- Job: holds a child's saddle post at any height and passes its load into the frame of a balance bike.
- Datum: where this part's axis crosses the main tube's axis. It leans back 18° from upright.
- Main tube: 38 mm across, level, bored 25.6 mm right through for this part, which is fixed there for good.
- Post: 22.2 mm across. At full height its foot is 64 mm above the datum.
- Clamp: bore 25.5 mm, 15 mm high, with its gap at the rear. Its lip rests on this part's top end, 122 mm above the datum, and it must be able to squeeze this part onto the post.
- Below, a cover leaves a 40 mm radius about the datum.
- Load: 440 N down, up to 115 mm behind the axis where it enters the main tube.
- Rain gets in. 60,000 needed a year.

Sawn S355 tube of 25.4 x 1.5 mm fits both the clamp and the bored main tube. Its bore is reamed to 22.4 mm after welding, because the weld pulls it out of round and the post needs an even 0.2 mm of play.

Bending where it enters the main tube is 440 N x 115 mm = 51 N m. Over 636 mm³ that is 80 MPa, far under 355.

To let the clamp close it, the top has one slit at the rear, 6 mm wide and 25 mm deep, with 2 mm corner radii. The slit reaches 10 mm deeper than the clamp is high. At full height the post still goes 33 mm below the slit, so it bridges the weakened length.

The foot ends 27 mm below the datum. Because of the lean, the main tube's underside reaches 24 mm down along this part, and the last 3 mm leave an edge to weld on. Both ends are open, so water runs out.

The part in CadQuery (millimetres):

```python
"""Seat tube, drawn upright with its foot at z = 0, so the brief's datum is at z = 27. The rear is +Y."""

import cadquery as cq

SOCKET_D, SOCKET_WALL = 25.4, 1.5  # reamed to 22.4 after welding
SLIT_W, SLIT_L, SLIT_R = 6, 25, 2  # at the rear
SEAT_FOOT, SEAT_TOP = -27, 122


def tube(d, wall, length):
    return cq.Workplane("XY").circle(d / 2).circle(d / 2 - wall).extrude(length)


length = SEAT_TOP - SEAT_FOOT

slit = (
    cq.Workplane("XZ", origin=(0, 0, length))
    .rect(SLIT_W, 2 * SLIT_L)
    .extrude(-SOCKET_D)
    .edges("|Y")
    .fillet(SLIT_R)
)

result = tube(SOCKET_D, SOCKET_WALL, length).cut(slit)
```
